The back of a robot's head is a removable ABS shell, 2.5 mm thick. Near the crown it is held by two M3 countersunk screws, one each side, which go in square to its surface about 11 mm behind the seam with the face. Give each screw something to bite on.

What you have to hold on to is a flat ABS hoop that lies along the seam inside the head and stays with the face. It is 6 mm thick fore and aft and 9.7 mm deep, and its outer edge is 2.8 mm under the head's outer surface. There the shell curves fore and aft with a radius of about 90 mm. Further inside, the head is empty. The back is taken off now and then, so the thread must last. 400 a year, the same piece for both sides.

A brass M3 insert gives the lasting thread; the rest is a small block that carries it to the hoop. Cut from 8 mm ABS sheet, the block leaves 2 mm on each side of the insert's 4 mm hole, and it bonds well to the hoop.

A slot 6.3 mm wide and nearly 10 mm deep lets it hook over the hoop from inside the head. The screw's pull presses it outward against the hoop's inner edge, so the bond is not peeled.

The block reaches from 9 mm ahead of the seam to 18 mm behind it, which leaves material on both sides of the screw. Its outer edge is an arc of 71 mm radius, tighter than the shell's, so the shell meets it at the screw and not at the block's ends.

The hole is drilled from the edge, in line with the screw. The piece is symmetrical through its thickness, so one cut shape fits left and right.

CAD program (CadQuery, mm):

```python
"""Head lug. Hooks round the hoop, to which it is bonded, and holds the insert for a crown screw."""

import math
import cadquery as cq

HEIGHT = 1600
GLUE = 0.15  # bond line
INSERT_HOLE = {3: 4, 4: 5, 5: 6.4}
WALL = 2.5
BATTEN_T = 6
HOOP_W, LUG_Z, LUG_Y, LUG_T, LUG_H = 10, 1582, (-9, 18), 8, 20  # the head's hoop, and its two lugs near the crown
HEAD = [
    (1335, 31, 31, 31, 2, 2, 0), (1360, 31, 31, 31, 2, 2, 0), (1384, 31, 31, 31, 2, 2, 3), (1397, 33, 39, 33, 2, 2, 9),
    (1408, 39, 60, 39, 2, 2, 14), (1427, 51, 75, 53, 2, 2, 12), (1453, 62, 83, 69, 2, 2, 6), (1483, 69, 87, 81, 2.1, 2, 0),
    (1512, 71, 86, 85, 2.1, 2, 0), (1544, 66, 79, 80, 2.1, 2, 0),
]
HEAD_DOME = (1510, 71, 85, 86)  # the crown is part of an ellipsoid: z of its middle, half width, front, back
DOME_STEPS = (0.8, 0.65, 0.5, 0.35, 0.2, 0.07)


def polar(radius, count, start=0):
    return [(radius * math.cos(a), radius * math.sin(a)) for a in (math.radians(start + 360 * k / count) for k in range(count))]


def even(rows, count):
    """Rows at even steps, on smooth curves that follow the given ones and never overshoot them."""
    steps = [max(math.hypot(b[0] - a[0], b[1] - a[1]), math.hypot(b[2] - a[2], b[3] - a[3]), math.hypot(b[1] - a[1], b[4] - a[4])) for a, b in zip(rows, rows[1:])]
    rates = [[(v - u) / h for u, v in zip(a, b)] for a, b, h in zip(rows, rows[1:], steps)]
    slopes = [rates[0], *([2 * p * q / (p + q) if p * q > 0 else 0 for p, q in zip(a, b)] for a, b in zip(rates, rates[1:])), rates[-1]]
    out = []
    for i in range(count):
        s, k = i * sum(steps) / (count - 1), 0
        while k < len(steps) - 1 and s > steps[k]:
            s, k = s - steps[k], k + 1
        t, h = s / steps[k], steps[k]
        out.append([(1 + 2 * t) * (1 - t) ** 2 * a + t * (1 - t) ** 2 * h * p + t * t * (3 - 2 * t) * b + t * t * (t - 1) * h * q for a, b, p, q in zip(rows[k], rows[k + 1], slopes[k], slopes[k + 1])])
    return [out[0], *([(a + 2 * b + c) / 4 for a, b, c in zip(*three)] for three in zip(out, out[1:], out[2:])), out[-1]]


def ring(u0, v0, u1, v1, top, bottom, n_top, n_bottom, droop):
    """28 points round a section that spans (u0, v0) to (u1, v1) on the parting plane. n: 2 an ellipse, 3 full; it eases to 2 at the parting, for draft."""
    points = []
    for c, s in polar(1, 28):
        n = 2 + ((n_top + n_bottom + (n_top - n_bottom) * s) / 2 - 2) * min(1, 1.8 * abs(s))
        full = (abs(c) ** n + abs(s) ** n) ** (-1 / n)
        c, s = c * full, s * full
        points.append(cq.Vector((u0 + u1 + (u1 - u0) * c) / 2, (v0 + v1 + (v1 - v0) * c) / 2 - droop * max(s, 0) ** 2, s * (top + bottom + (top - bottom) * s) / 2))
    return points


def head_rings():
    z, w, front, back = HEAD_DOME
    crown = [(z + (HEIGHT - z) * math.sqrt(1 - f * f), w * f, front * f, back * f, 2, 2, 0) for f in DOME_STEPS]
    rows = even([(-w, z, w, z, *rest) for z, w, *rest in HEAD + crown], 48)
    at = cq.Plane.named("XZ")
    return [[at.toWorldCoords(p) for p in ring(*row)] for row in rows]


def on_crown():
    """A point on the back of the head, just behind the seam, and the way out of the head there."""
    rings = head_rings()
    i = min(range(len(rings)), key=lambda k: abs(rings[k][0].z - LUG_Z))
    return rings[i][-1], (rings[i + 1][-1] - rings[i - 1][-1]).cross(rings[i][0] - rings[i][-2])


# The lug lies on the seam, level with a crown screw: x runs back, and y out of the head.
screw, out = on_crown()
way = cq.Vector(out.y, math.hypot(out.x, out.z), 0).normalized()
pilot = cq.Vector(screw.y, 0, 0) - way * (WALL + GLUE)

(front, back), radius = LUG_Y, HEAD_DOME[1]
centre = pilot - way * radius

blank = cq.Workplane("XY", origin=(front, -LUG_H, 0)).box(back - front, LUG_H, LUG_T, centered=(False, False, True))
hoop_slot = cq.Workplane("XY", origin=(0, centre.y + radius, 0)).box(BATTEN_T + 2 * GLUE, 2 * (HOOP_W - GLUE), 2 * LUG_T)
insert_hole = (
    cq.Workplane(cq.Plane(origin=pilot, xDir=(0, 0, 1), normal=way))
    .circle(INSERT_HOLE[3] / 2)
    .extrude(2 * LUG_H, both=True)
)

lug = (
    cq.Workplane("XY")
    .center(centre.x, centre.y)
    .circle(radius)
    .extrude(LUG_T, both=True)
    .intersect(blank)
    .cut(hoop_slot)
    .cut(insert_hole)
)

result = lug
```
